The swan neck of a robot welding torch sits in a brass holder, whose 48 mm rim has to be clamped into an aluminium ring of 66 mm outside diameter; the rim stands 0.3 mm proud of the ring, and the holder goes on forward at 42 mm diameter. Four M4 × 70 screws on a 58.5 mm circle pull the clamp down, into threads that start 56 mm behind the rim's front face. The piece is the torch's foremost shoulder, beside the arc's heat and spatter, where it may touch earthed work and must not conduct; a knock of 50 N at the nozzle, 250 mm ahead, must not loosen the neck. Build 400 a year.

Because this shoulder may touch earthed work, it is phenolic laminate, which insulates and does not melt under spatter as a thermoplastic would. A turned ring is enough.

The bore of 42.5 mm clears the holder by 0.25 mm all round and leaves a lip of 2.7 mm over the rim. The rim stands proud, so the screws press on the holder first. A knock of 50 N at 250 mm is 12.5 N m, or about 260 N at the rim's edge, which four M4 screws hold easily.

The ring is 12 mm thick: 7 mm under the screw heads, and wells 5 mm deep that sink the 4 mm heads by 1 mm, so that work touches laminate and not steel. With 7 mm under the heads, the screws enter their threads by 7 mm. At 69 mm outside diameter, 1.25 mm of laminate remains outside each well, and 0.75 mm at the well's mouth, where the outer edge is chamfered by 0.5 mm: the piece's thinnest place.

CAD program (OpenSCAD, mm):

```openscad
// Torch cap.

$fn = 96;

CLEARANCE = 4.5;  // M4
COUNTERBORE = 8;
LEAD_IN = 0.5;

outside = 69;
inside = 42.5;
height = 12;
seat = 7;  // under the heads

bolt_count = 4;
bolt_circle = 58.5;
bolt_first = 67.5;

eps = 0.01;

module ring_of(count, circle, first = 0) {
    for (k = [0 : count - 1])
        rotate([0, 0, first + 360 * k / count])
            translate([circle / 2, 0, 0])
                children();
}

// A ring with a lead-in on each edge
module turned() {
    rotate_extrude()
        polygon([
            [inside / 2 + LEAD_IN, 0],
            [outside / 2 - LEAD_IN, 0],
            [outside / 2, LEAD_IN],
            [outside / 2, height - LEAD_IN],
            [outside / 2 - LEAD_IN, height],
            [inside / 2 + LEAD_IN, height],
            [inside / 2, height - LEAD_IN],
            [inside / 2, LEAD_IN]
        ]);
}

module bolt_hole() {
    translate([0, 0, seat])
        cylinder(d = COUNTERBORE, h = height - seat + eps);
    translate([0, 0, -1])
        cylinder(d = CLEARANCE, h = seat + 1 + eps);
}

difference() {
    turned();
    ring_of(bolt_count, bolt_circle, bolt_first)
        bolt_hole();
}
```
